- Shows a drone's status colours through the upper hull, near the nose. The pilot reads it from outside, in daylight and rain.
- Datum: hull centre at the waist; nose toward -y, z up.
- It closes a curved slot in the skin, 9.3 mm wide with round ends. The slot's centre line is a smooth curve through (74, -121), (55, -134) and (39, -152).
- The skin is 1.6 mm thick and doubly curved, about 38 mm above the waist at mid-slot; its surface data is supplied.
- Behind it sits a light board, 20 × 10 × 1 mm, centred on the slot's middle point and lying along it. Its lit face is 5 mm below the outer surface, and the window has to carry it.
- No load beyond the board's weight. 40 needed a year.

The window has to pass light, follow a double curve and hold a board, at 40 a year. Translucent resin, printed, does this in one piece without a mould. The supports go on the hidden side, where their marks don't show.

The body is 9 mm wide, which leaves 0.15 mm of glue all round in the slot. It fills the skin's full 1.6 mm and stands 1.2 mm proud, so that its edge also catches the eye from the side.

Two posts reach down to the board's face, 5 mm under the surface. They stand 20.4 mm apart between centres and are 2.4 mm thick, so each overlaps the board's end by 1 mm for bonding and leaves the middle clear for the lights. That puts 3.4 mm of air between board and window, in which the light spreads.

CAD program (CadQuery, mm):

```python
"""Right status window: the one on +x, which is right as seen from ahead of the nose."""

import math
import cadquery as cq

ARM_AZIMUTH = 300  # the arm whose sixth of the hull carries the window
HULL_HOLLOW_R, HULL_FLARE, HULL_FULLNESS = 160, 5.13, 2.5
HULL_TOP = ((-60, 54), (0, 57), (60, 54), (100, 48.5), (130, 42), (160, 34), (190, 27.5), (215, 24))
HULL_BELLY = ((-40, 103.5), (0, 104), (40, 103.5), (65, 101.5), (90, 95), (120, 79), (145, 58), (165, 42), (190, 27.5), (215, 22))
HULL_SECTIONS = ((200, 6.1), (193, 7.2), (185, 8.6), (176, 10.2), (166, 12), (155, 13.8), (143, 15.8), (130, 17.7), (116, 19.6), (102, 21.2),
                 (88, 22.7), (74, 24), (60, 25.3), (46, 26.5), (33, 27.5), (21, 28.4), (11, 29.2), (4, 29.7), (0, 30))
BELLY_DRAFT = 0.05  # the share of its curve that the belly loses at the waist, so that it leaves the plug
SHELL_WALL = 1.6
LID_PROUD = 1.2
WINDOW_PATH, WINDOW_W = ((74, -121), (55, -134), (39, -152)), 9
LIGHT_BOARD = (20, 10, 1)


def polar(radius, angle):
    return (radius * math.cos(math.radians(angle)), radius * math.sin(math.radians(angle)))


def spaced(points, count):
    """Points at even steps along a fine polyline, and the step."""
    run = [0]
    for a, b in zip(points, points[1:]):
        run.append(run[-1] + math.dist(a, b))
    step, inner = run[-1] / count, []
    for k in range(1, count):
        s = step * k
        i = max(j for j, r in enumerate(run) if r <= s)
        share = (s - run[i]) / (run[i + 1] - run[i])
        inner.append(tuple(a + (b - a) * share for a, b in zip(points[i], points[i + 1])))
    return [points[0], *inner, points[-1]], step


def curve(rows):
    """A smooth function through rows of (x, value)."""
    spline = cq.Edge.makeSpline([cq.Vector(x, v) for x, v in rows], parameters=[x for x, _ in rows])
    return lambda x: spline.positionAt(x, mode="parameter").y


RIDGES = {1: curve(HULL_TOP), -1: curve(HULL_BELLY)}


def hull_width(x, y):
    """0 on the ridge of an arm stub, 1 on the star-shaped waist line."""
    return (math.hypot(x, y) / HULL_HOLLOW_R) ** HULL_FLARE * abs(math.sin(3 * math.atan2(y, x)))


def hull_ridge(x, y, side):
    """The height (side 1) or depth (side -1) of the hull's ridge at this radius."""
    return RIDGES[side](math.hypot(x, y))


def hull_profile(side):
    """Where the hull's curve starts at the waist, and its height from there to the ridge."""
    start = BELLY_DRAFT if side < 0 else 0
    return start, (1 + start ** HULL_FULLNESS) ** (1 / HULL_FULLNESS) - start


def hull_point(x, y, side=1):
    start, full = hull_profile(side)
    share = (max(1 - hull_width(x, y) ** HULL_FULLNESS, 0) + start ** HULL_FULLNESS) ** (1 / HULL_FULLNESS) - start
    return (x, y, side * hull_ridge(x, y, side) * share / full)


def hull_normal(x, y, z, side=1):
    start, full = hull_profile(side)

    def level(x, y, z):
        return hull_width(x, y) ** HULL_FULLNESS + (start + full * abs(z) / hull_ridge(x, y, side)) ** HULL_FULLNESS

    d = 0.01
    return cq.Vector(
        level(x + d, y, z) - level(x - d, y, z),
        level(x, y + d, z) - level(x, y - d, z),
        level(x, y, z + d) - level(x, y, z - d),
    ).normalized()


def hull_rib(spine, rim, side, flat):
    """Points from the waist at rim up to the ridge over spine, each with the way in which it grows; flat keeps that way in the rib's plane."""
    shares = [round(math.cos(k * math.pi / 160), 12) ** (2 / HULL_FULLNESS) for k in range(1, 81)]
    points, step = spaced([(*rim, 0), *(hull_point(*(a + (b - a) * f for a, b in zip(spine, rim)), side) for f in shares)], 12)
    across, rib = (cq.Vector(*rim) - cq.Vector(*spine)).normalized(), []
    for point in points:
        normal = hull_normal(*point, side)
        way = across * normal.dot(across) + cq.Vector(0, 0, normal.z) if flat else normal
        rib.append((cq.Vector(*point), way / way.dot(normal)))
    return rib, step


def hull_sheets(out):
    """The upper skin of one sixth of the hull, grown by out: a loft through rings that fold from the stub's mouth to the hollows between the arms."""
    rings = []
    for k, (spine, angle) in enumerate(HULL_SECTIONS):
        radius = HULL_HOLLOW_R / math.sin(math.radians(3 * angle)) ** (1 / HULL_FLARE)
        foot, ring = polar(spine if k else radius * math.cos(math.radians(angle)), ARM_AZIMUTH), []
        for side, hand in ((1, 1), (1, -1), (-1, -1), (-1, 1)):
            rib, step = hull_rib(foot, polar(radius, ARM_AZIMUTH + hand * angle), side, k == 0)
            points = [point + way * out for point, way in rib]
            lead = (points[-1] * 3 - points[-2] * 4 + points[-3]) / 2
            ring.append(cq.Edge.makeSpline(points, [cq.Vector(0, 0, side * step), lead], parameters=list(range(13)), scale=False))
        rings.append(cq.Wire.assembleEdges(ring))
    sector = cq.Solid.makeLoft(rings)
    return [f for f in sector.Faces() if f.geomType() != "PLANE" and f.Center().z > 0]


def window_plug(width, z0, z1):
    rear, middle, front = (cq.Vector(*p, z0) for p in WINDOW_PATH)
    path = cq.Wire.assembleEdges([
        cq.Edge.makeTangentArc(middle, rear - front, rear),
        cq.Edge.makeTangentArc(middle, front - rear, front),
    ])
    return cq.Solid.extrudeLinear(path.offset2D(width / 2)[0], [], cq.Vector(0, 0, z1 - z0))


def window_seat():
    point = hull_point(*WINDOW_PATH[1])
    normal = hull_normal(*point)
    along = cq.Vector(*WINDOW_PATH[0]) - cq.Vector(*WINDOW_PATH[2])
    return cq.Plane(point, normal.cross(along).cross(normal), normal)


def make_right_status_window():
    """A light guide that fills its slot and stands proud of the skin; two posts carry the light board."""
    posts = (
        cq.Workplane(window_seat())
        .workplane(offset=-1 - 4)
        .rarray(LIGHT_BOARD[0] + 0.4, 1, 2, 1)
        .box(2.4, 8, 4, centered=(True, True, False))
    )
    plug = window_plug(WINDOW_W, 5, 60)
    # the skin's inner and outer faces part the plug into three layers; the guide is the middle one
    layers = plug.split(*hull_sheets(-SHELL_WALL), *hull_sheets(LID_PROUD)).Solids()
    guide = sorted(layers, key=lambda s: s.Center().z)[1]
    return cq.Workplane(obj=guide).union(posts.intersect(plug))


result = make_right_status_window()
```
